- Right wall of a rack for ten wafer frames: 212 mm across flats, rim 9 mm wide there. 300 a year.
- Datum: back lower outer corner; x forward, y inward, z up, in mm. Machine bay fixes 212 × 280.
- Frames slide along x, flats at y 11 ± 1, levels z 22.5 to 247.5 every 25. They mustn't creep out; they may lift 5.
- Tray ends at y 16: M4 at x 64.5 and 170.5, z 275.
- Rear bars, 10 × 12, end at y 14.5: M4 at x 5, z 7 and 274; mustn't turn.
- Bottom tenons, 17.95 wide: x 85 and 135, z 0.5 to 8.5, y 4 to 16; M4 from below at y 10.
- Rear stop at y 16: M3 at x 36, z 40, 140, 240.
- Sprung 2.5 wire bail: axis x 199.5, y 12; radius 25; arms z 4.5 and 280.25; swings 292° from its park at the outer face. Its lower arm is cranked: parked, it runs from the axis to x 195.2, y 1.4, then straight back to x 176.8. Tips end at z 19.5 and 270.7.
- Stacking pins, 5 thick, above and below: x 105, y 8.
- Wet wipes; no trapped water.

The levels must be true to each other, so I mill the plate from 6061-T6 and cut all shelves in one set-up. The frame's flats and play leave a 10 mm web. Ribs 3 mm thick reach to y 16 and carry 5 mm of the rim. At the mouth the web thins to 4 mm as a lead-in, and a 3.5 mm lug on each shelf stops creep within the allowed lift.

Mortises 18 mm wide take the tenons, and 1.5 mm rebates stop the rear bars turning. Screw heads sink into counterbores.

The bail parks in an outer groove 13 mm wide and 6 mm deep, with room for a fingertip. Both rails are stepped around its arms. Two vees under the foot rail hold the sprung lower arm, parked and locked. The 2.8 mm upper pivot hole drains through a 1.5 mm hole. The stacking socket is a slot across the thickness, so width errors don't jam the pins.

The part in build123d (millimetres):

```python
"""Right plate."""

from math import atan, cos, degrees, radians, sin, sqrt, tan
from build123d import *

DEPTH, WIDTH, HEIGHT = 212, 234, 280
SLOTS, PITCH, FIRST_SLOT = 10, 25, 22.5
FRAME_FLATS, SIDE_PLAY = 212, 2
PLATE_T, RIB_T = 16, 3
WEB_T = (WIDTH - FRAME_FLATS - SIDE_PLAY) / 2
SLOT_H = PITCH - RIB_T
SPAN = WIDTH - 2 * PLATE_T
FLARE_L, MOUTH_T = 20, 4  # the web thins toward the opening
FLARE_X = DEPTH - FLARE_L
FLARE_ANGLE = degrees(atan((WEB_T - MOUTH_T) / FLARE_L))
NOSE_AT, NOSE_ANGLE, FLARE_RUN = 12, 8, 30  # lead-in of each shelf, measured down the flare
NOSE_DROP = (FLARE_RUN - NOSE_AT) * tan(radians(NOSE_ANGLE))
LUG_X, LUG_TOP, LUG_H, LUG_FRONT = 180.5, 2, 3.5, 5
LUG_RAMP, LUG_R = 13, 3  # 15 deg toward the frame
LUG = [(LUG_X - LUG_RAMP, 0), (LUG_X, LUG_H), (LUG_X + LUG_TOP, LUG_H), (LUG_X + LUG_TOP + LUG_FRONT, 0)]
M4, M4_CORE, M4_CLEAR, M4_BORE, M4_SINK = 4, 3.3, 4.5, 7.4, 4.5
M4_THREAD, M4_DRILLED = 10, 12
M3_CLEAR = 3.4
M3_BORE = 6
M3_SINK = 2.5
TRAY_X = 117.5
TRAY_L = 113
TRAY_WALL = 7
WALL_X = (TRAY_L - TRAY_WALL) / 2
HANDLE_T = 10
AXIS_DROP = HANDLE_T / 2  # tray screws, below the top face
BAR_LIFT = 0.5  # only the plates touch the stage
REAR_W, REAR_H = 10, 12
REAR_Z = (7, HEIGHT - REAR_H / 2)
REBATE = 1.5  # keeps the rear bars from turning
BAR_X = (85, 135)
MORTISE_W = 18
MORTISE_R = 3
TENON_L = 12
BAR_H = 8
BAR_SCREW_Y = (SPAN + TENON_L) / 2
STOP_X = 36
STOP_HOLES = (-100, 0, 100)
PIN_X, PIN_IN, PIN_D, PIN_L, PIN_PROUD = 105, PLATE_T / 2, 5, 16, 7
PIN_HOLE = PIN_D - 0.03
SOCKET_D, SOCKET_L, SOCKET_DEEP, SOCKET_LEAD = 5.2, 7, 8, 2
WIRE_D = 2.5
BAIL_ARM = 25
PIVOT_X, PIVOT_IN, PIVOT_HOLE = 199.5, 12, 2.8  # the holes let the tips cock as the wire flexes
PARK_ANGLE, LOCK_ANGLE = 25, 292  # outward from the plate; swing from there
STEP_X, STEP_R, HEAD_STEP, FOOT_STEP = 175, 3.5, HEIGHT - 3.5, 4.5  # the bails of stacked cassettes pass each other
GROOVE_W, GROOVE_DEEP = 13, 6  # room for a fingertip beside the parked wire
UPPER_SEAT = 270.8
LOWER_HOLE_DEEP = 16
PIVOT_SINK, DRAIN_D, DRAIN_L, BEND_ROOM_D, BEND_ROOM_DEEP, DRILL_POINT = 3.6, 1.5, 2, 6.4, 2.5, 118
VEE_DEEP, ARM_ROOM_W, ARM_ROOM_L = WIRE_D / sqrt(2), 5, 10
LEG = Vector(-cos(radians(PARK_ANGLE)), sin(radians(PARK_ANGLE))) * BAIL_ARM
KNEE = Vector(LEG.Y / tan(radians(LOCK_ANGLE)), LEG.Y)
DETENTS = {0: (0, 0), LOCK_ANGLE: (-2, (WIRE_D - ARM_ROOM_W) / 2)}  # shift of the arm's room: locked, its wall is the stop
BODY_SCREWS = [(TRAY_X + s * WALL_X, HEIGHT - AXIS_DROP) for s in (1, -1)] + [(REAR_W / 2, z) for z in REAR_Z]
STOP_SCREWS = [(STOP_X, HEIGHT / 2 + at) for at in STOP_HOLES]
HANGING = (Align.CENTER, Align.CENTER, Align.MAX)
STANDING = (Align.CENTER, Align.CENTER, Align.MIN)


def mouths(points, outward):
    """Places for holes in a face that looks along outward."""
    return Locations(*[Plane(origin=point, z_dir=outward) for point in points])


def detent(swing):
    """Under the right plate, from the pivot, as (x, depth): the end of the vee, and both ends of the arm's room."""
    room = KNEE + DETENTS[swing]
    points = [point.rotate(Axis.Z, -swing) for point in (KNEE, room, room - (ARM_ROOM_L, 0))]
    return [(point.X, -point.Y) for point in points]


def side_plate():
    """What both plates share. Outer face on z = 0, ribs up, y along the height."""
    with BuildPart() as plate:
        Box(DEPTH, HEIGHT, PLATE_T, align=Align.MIN)
        shelves = [(0, FIRST_SLOT + i * PITCH) for i in range(SLOTS)]
        with BuildSketch(mode=Mode.PRIVATE) as slot:
            Polygon((0, 0), *LUG, (DEPTH, 0), (DEPTH, SLOT_H), (0, SLOT_H), align=None)
            fillet(slot.vertices().sort_by(Axis.X)[2:-2], LUG_R)
        with BuildSketch(Plane.XY.offset(WEB_T)):  # slots, each with its lug
            with Locations(shelves):
                add(slot.sketch)
        extrude(amount=PLATE_T, mode=Mode.SUBTRACT)
        with BuildSketch(Plane(Location((FLARE_X, 0, WEB_T), (0, FLARE_ANGLE, 0)))):  # flared mouths
            with Locations(shelves):
                Polygon((0, 0), (NOSE_AT, 0), (FLARE_RUN, -NOSE_DROP), (FLARE_RUN, SLOT_H), (0, SLOT_H), align=None)
        extrude(amount=PLATE_T, mode=Mode.SUBTRACT)
        with BuildSketch(Plane.XY.offset(PLATE_T)):  # mortises for the bottom bars
            with Locations([(x, 0) for x in BAR_X]):
                RectangleRounded(MORTISE_W, 2 * (BAR_LIFT + BAR_H), MORTISE_R)
        extrude(amount=-TENON_L, mode=Mode.SUBTRACT)
        with Locations((0, 0, PLATE_T), (0, HEIGHT, PLATE_T)):  # rebates across the foot and head rails
            Box(2 * REAR_W, 2 * PITCH, REBATE, align=HANGING, mode=Mode.SUBTRACT)
        with mouths([(x, BAR_LIFT + BAR_H, WIDTH / 2 - BAR_SCREW_Y) for x in BAR_X], (0, -1, 0)):
            CounterBoreHole(M4_CORE / 2, M4 / 2, M4_THREAD, M4_DRILLED)
        with mouths(BODY_SCREWS, (0, 0, -1)):
            CounterBoreHole(M4_CLEAR / 2, M4_BORE / 2, M4_SINK)
        with mouths(STOP_SCREWS, (0, 0, -1)):
            CounterBoreHole(M3_CLEAR / 2, M3_BORE / 2, M3_SINK)
        with mouths([(PIN_X, HEIGHT, PIN_IN)], (0, 1, 0)):
            Hole(PIN_HOLE / 2, PIN_L - PIN_PROUD)
    return plate.part


with BuildPart() as plate:
    add(side_plate())
    with BuildSketch():  # steps that clear the bail's arms
        with Locations((DEPTH, 0), (DEPTH, HEAD_STEP + FOOT_STEP)):
            RectangleRounded(2 * (DEPTH - STEP_X), 2 * FOOT_STEP, STEP_R)
    extrude(amount=PLATE_T, mode=Mode.SUBTRACT)
    with Locations((STEP_X, 0)):  # the open bail parks here
        Box(GROOVE_W, HEIGHT, GROOVE_DEEP, align=Align.MIN, mode=Mode.SUBTRACT)
    pivot = Vector(PIVOT_X, FOOT_STEP, PIVOT_IN)
    for swing in DETENTS:  # open and locked
        (x, z), start, end = detent(swing)
        with BuildSketch(Plane(pivot, x_dir=(0, 1, 0), z_dir=(x, 0, z))):
            RegularPolygon(VEE_DEEP, 4)
        extrude(amount=KNEE.length, mode=Mode.SUBTRACT)
        with mouths([pivot + (x, 0, z)], (0, 1, 0)):
            Cone(VEE_DEEP, 0, VEE_DEEP, align=STANDING, mode=Mode.SUBTRACT)
        with BuildSketch(Plane(pivot, x_dir=(1, 0, 0), z_dir=(0, -1, 0))):
            SlotArc(Edge.make_line(start, end), ARM_ROOM_W)
        extrude(amount=-VEE_DEEP, mode=Mode.SUBTRACT)
    with mouths([pivot], (0, -1, 0)):  # room for the lower bend; its cone leads into the pivot hole
        Cylinder(BEND_ROOM_D / 2, BEND_ROOM_DEEP, align=HANGING, mode=Mode.SUBTRACT)
    with mouths([pivot + (0, BEND_ROOM_DEEP)], (0, -1, 0)):
        CounterSinkHole(PIVOT_HOLE / 2, BEND_ROOM_D / 2, LOWER_HOLE_DEEP - BEND_ROOM_DEEP, DRILL_POINT)
    with mouths([(PIVOT_X, HEAD_STEP, PIVOT_IN)], (0, 1, 0)):
        CounterSinkHole(PIVOT_HOLE / 2, PIVOT_SINK / 2, HEAD_STEP - UPPER_SEAT, 90)
    with mouths([(PIVOT_X, UPPER_SEAT, PIVOT_IN)], (0, 1, 0)):  # the tip's seat, drained through the head rail
        CounterSinkHole(DRAIN_D / 2, PIVOT_HOLE / 2, DRAIN_L, DRILL_POINT)
    with BuildSketch(Plane.XZ):  # slotted stacking socket
        with Locations((PIN_X, PIN_IN)):
            SlotOverall(SOCKET_L, SOCKET_D, rotation=90)
    extrude(amount=-SOCKET_DEEP, mode=Mode.SUBTRACT)
    chamfer(plate.edges(Select.LAST).group_by(Axis.Y)[0], SOCKET_LEAD)

result = plate.part
```
